This piece ends the body of a small camera aircraft, carries its detachable nose, and cools it. Datum: x aft from the flat seam face, y right from the centre, z up from the ground.

- Body shell round it: inside about 68 wide, z 15 to 97, corner radius 31.
- Nose: four magnets Ø8 × 3 at y ±10, z 23 and 89; two cones at y ±23, z 80, Ø7 tapering to 4 over 5 mm; connector 14 × 5.6 at y 0, z 80.5.
- The nose's heat sink, 21 wide and 34 high about z 56, reaches x 10. It sheds up to 8 W to outside air.
- The right shell is notched for an inlet: z 26.7 to 40.3, back to x 13.3.
- Two battery struts begin at x 13, with inner faces at y ±12.5, above a tray floor at z 34. A nose-first landing pushes 180 N through them: 30 g on the 620 g battery.

Rain enters with the air. The body lets water out through a Ø5 hole in its belly at x 199. We need 400 a year.

The ring must hold magnets, locate cones and duct air in 13 mm of length. A moulding would need slides for the side inlet, and 400 a year don't repay them, so it is sintered from PA12.

A 4 mm face plate takes the magnets in pockets 3 deep, which leaves 1 mm behind them. Behind the plate a rim about 1.5 thick lengthens the shell's bonding surface to 13.

The scoop stands 6 mm out of the right side and faces forwards. Its 1.2 mm walls lead air across to a flue 25 wide, which leaves 2 mm on each side of the heat sink. Air enters at the bottom, rises along the fins and leaves through a 9 mm high slot at the top rear, so it passes most of the sink. A Ø3 hole in the floor drains rain into the belly, where it runs aft to the body's own hole.

The cone seats have 0.3 of play on diameter. A tenon 24.7 wide enters between the battery struts and keeps them in line. Each strut brings 90 N to a side wall of the flue, 20 mm from the rim. Taken as a cantilever 37 high and 4 thick, the face plate bends at 90 × 20 × 6 / (37 × 4²) = 18 MPa; sintered PA12 bears about 45.

The model, in CadQuery:

```python
"""Nose ring. Ram air from its scoop rises through the heat sink in a flue, and goes on past the battery.
Here x runs aft from the nose tip, so the brief's seam face lies at x 98; y and z are the brief's."""

import math
import cadquery as cq

GLUE = 0.05
PLAY = 0.3  # of a seat that is printed or laser-cut, on its diameter or width
MAGNET_D, MAGNET_T = 8, 3
PLY = 3  # frames, keel, shelf and ribs
WALL = 1.2  # printed ducts, hoods and covers
POD_HALF, BELLY, DECK, POD_R = 35, 4, 98, 17
NOSE_L = 98
POD_WALL = 1.0
POD_DRAFT = 1.2  # degrees that deck and belly slope from the centre line to each side
POD_FRONT = [(NOSE_L, POD_HALF, 14, DECK, 32), (147, POD_HALF, 11, DECK, 28.5), (196, POD_HALF, 7.8, DECK, 23.5),
             (245, POD_HALF, 5, DECK, 19), (294, POD_HALF, BELLY, DECK, POD_R)]
FLOOR_Z = 31
NOSE_Z = 56
RING_L, RING_T = 13, 4
NOSE_MAGNETS = [(y, NOSE_Z + z) for y in (-10, 10) for z in (-33, 33)]  # y, z
NOSE_PEGS, NOSE_PEG = [(y, NOSE_Z + 24) for y in (-23, 23)], (7, 4, 5)  # cones at the top only, so the nose goes on one way up
NOSE_PLUG_Z, NOSE_PLUG = NOSE_Z + 24.5, (14, 5.6, 6)  # spring pins on flat pads, which part in any direction
SINK = (21, 34, 16)
SINK_ROOM = 2
DUCT_Z, SCOOP_Y, DUCT_R = (27, 40), 41, 2.2  # ram air scoop low on the right, behind the nose's seam
FLUE_HALF = SINK[0] / 2 + SINK_ROOM
BATTERY = (124, 272, -20.5, 24.5, FLOOR_Z + PLY, FLOOR_Z + PLY + 44)


def block(x0, x1, y0, y1, z0, z1):
    return cq.Workplane("XY", origin=(x0, y0, z0)).box(x1 - x0, y1 - y0, z1 - z0, centered=False)


def pod_section(row, inset=0.0):
    """The pod's outline at x, for a sketch on YZ."""
    x, half, low, high, r = row
    half, low, high = half - inset, low + inset, high - inset
    fall = half * math.tan(math.radians(POD_DRAFT))
    points = [(0, low), (half, low + fall), (half, high - fall), (0, high), (-half, high - fall), (-half, low + fall), (0, low)]
    outline = cq.Sketch().polygon(points).vertices("<X or >X").fillet(r - inset).reset()
    return outline.moved(cq.Location(cq.Vector(0, 0, x)))


def pod_body(inset=0.0):
    """The front of the pod's skin, or the room at inset under it."""
    return cq.Workplane("YZ").placeSketch(*[pod_section(row, inset) for row in POD_FRONT]).loft()


def air_duct(inset=0.0):
    """From the scoop to the foot of the heat sink, or the way through it at inset."""
    back = NOSE_L + RING_L - inset
    plan = block(NOSE_L, back, 0, SCOOP_Y - inset, 0, NOSE_Z).edges("|Z and >X and >Y").fillet(8 - inset)
    tube = (
        block(NOSE_L - 8, back, 0, SCOOP_Y, DUCT_Z[0] + inset, DUCT_Z[1] - inset)
        .edges("|Y")
        .fillet(DUCT_R - inset)
    )
    return plan.intersect(tube)


back, top = NOSE_L + RING_L, NOSE_Z + SINK[1] / 2 + SINK_ROOM
hollow = (
    cq.Workplane("YZ")
    .placeSketch(pod_section((NOSE_L + RING_T, *POD_FRONT[0][1:]), POD_WALL + 1.6))
    .extrude(RING_L)
)
ring = (
    block(NOSE_L, back, -40, 40, 0, 110)
    .intersect(pod_body(POD_WALL + GLUE))
    .cut(hollow)
    .union(air_duct())
    .union(block(NOSE_L, back, -FLUE_HALF - WALL, FLUE_HALF + WALL, DUCT_Z[0], top + WALL))
    .cut(air_duct(WALL))
    .cut(block(NOSE_L, back - WALL, -FLUE_HALF, FLUE_HALF, DUCT_Z[0] + WALL, top))
    .cut(block(NOSE_L, back, -FLUE_HALF, FLUE_HALF, top - 9, top))
)

drain = cq.Workplane("XY", origin=(back - 4, 4, DUCT_Z[0] + WALL)).circle(3 / 2).extrude(-(WALL + 1))
magnets = (
    cq.Workplane("YZ", origin=(NOSE_L, 0, 0))
    .pushPoints(NOSE_MAGNETS)
    .circle((MAGNET_D + PLAY) / 2)
    .extrude(MAGNET_T)
)
ring = ring.cut(drain).cut(magnets)

for y, z in NOSE_PEGS:
    cone = cq.Solid.makeCone(
        (NOSE_PEG[0] + PLAY) / 2, (NOSE_PEG[1] + PLAY) / 2, NOSE_PEG[2], cq.Vector(NOSE_L, y, z), cq.Vector(1, 0, 0)
    )
    ring = ring.cut(cq.Workplane(obj=cone))

wide, high = ((size + PLAY) / 2 for size in NOSE_PLUG[:2])
ring = ring.cut(block(NOSE_L - 10, NOSE_L + 10, -wide, wide, NOSE_PLUG_Z - high, NOSE_PLUG_Z + high))

# a tenon between the front guide's struts
ring = ring.union(
    block(back, back + 3, PLAY / 2 - FLUE_HALF, FLUE_HALF - PLAY / 2, BATTERY[4] + GLUE, BATTERY[4] + 2)
)

result = ring
```
